Two suspension rockers, one on each side of a warehouse robot, swing about a common axis by 3 degrees each way. From the robot's middle, its welded side walls lie at 160 to 168 mm on both sides, with 30.2 mm bores that may be slightly out of line. Each rocker has lined bushes of 30 mm bore, whose flanges end at 168.5 and 246 mm; the axle must keep the rockers from sliding off. A fixed plate stands 252 mm from the middle on each side. At worst, with the load forward and the brakes on, each rocker presses on the axle with 3.1 kN, acting 256 mm from the middle. The robot works indoors in paper dust. The shop needs 300 axles a year.

One straight bar through both walls suits this load. The two rockers bend it in opposite senses, so the moment runs through the bar and the thin walls carry force but hardly any moment. Two stub axles would put that moment into the walls.

The moment is 3.1 kN × (256 − 164) mm = 285 N m. On a diameter of 29.95 mm that gives 285,000 / 2,637 = 108 MPa, comfortable for C45. The bar is turned and ground, because the bushes run on it.

In the 30.2 mm wall bores, 29.95 mm leaves 0.25 mm of play, which takes up what welding has moved.

Circlip grooves, 28.6 mm in diameter and 1.6 wide, start 246 mm from the middle, right outside the bush flanges. The overall length of 500 mm leaves 2.4 mm of steel beyond each groove and 2 mm to the fixed plate. Both ends have a 0.5 mm lead-in for the bushes.

The part in CadQuery (millimetres):

```python
"""Rocker axle, drawn along z from one end; the robot's middle is at z = 250."""

import cadquery as cq

SHAFT_PLAY = 0.05
LEAD = 0.5
CLIPS = {8: (7.6, 0.9, 0.8), 16: (15.2, 1.1, 1), 20: (19, 1.3, 1.2), 30: (28.6, 1.6, 1.5)}  # DIN 471 by shaft: groove, its width, ring
ROCKER_X = 232
ROCKER_T = 12
ROCKER_OUT = ROCKER_X + ROCKER_T
AXLE_D = 30
AXLE_GROOVE, AXLE_L = ROCKER_OUT + 2, 500


def groove(d, z):
    """A DIN 471 groove from z upward, to subtract."""
    return (
        cq.Workplane("XY", origin=(0, 0, z))
        .circle(d / 2 + 1)
        .circle(CLIPS[d][0] / 2)
        .extrude(CLIPS[d][1])
    )


axle = (
    cq.Workplane("XY")
    .circle((AXLE_D - SHAFT_PLAY) / 2)
    .extrude(AXLE_L)
    .faces("<Z or >Z")
    .edges()
    .chamfer(LEAD)
)
for z in (AXLE_L / 2 + AXLE_GROOVE, AXLE_L / 2 - AXLE_GROOVE - CLIPS[AXLE_D][1]):
    axle = axle.cut(groove(AXLE_D, z))

result = axle
```
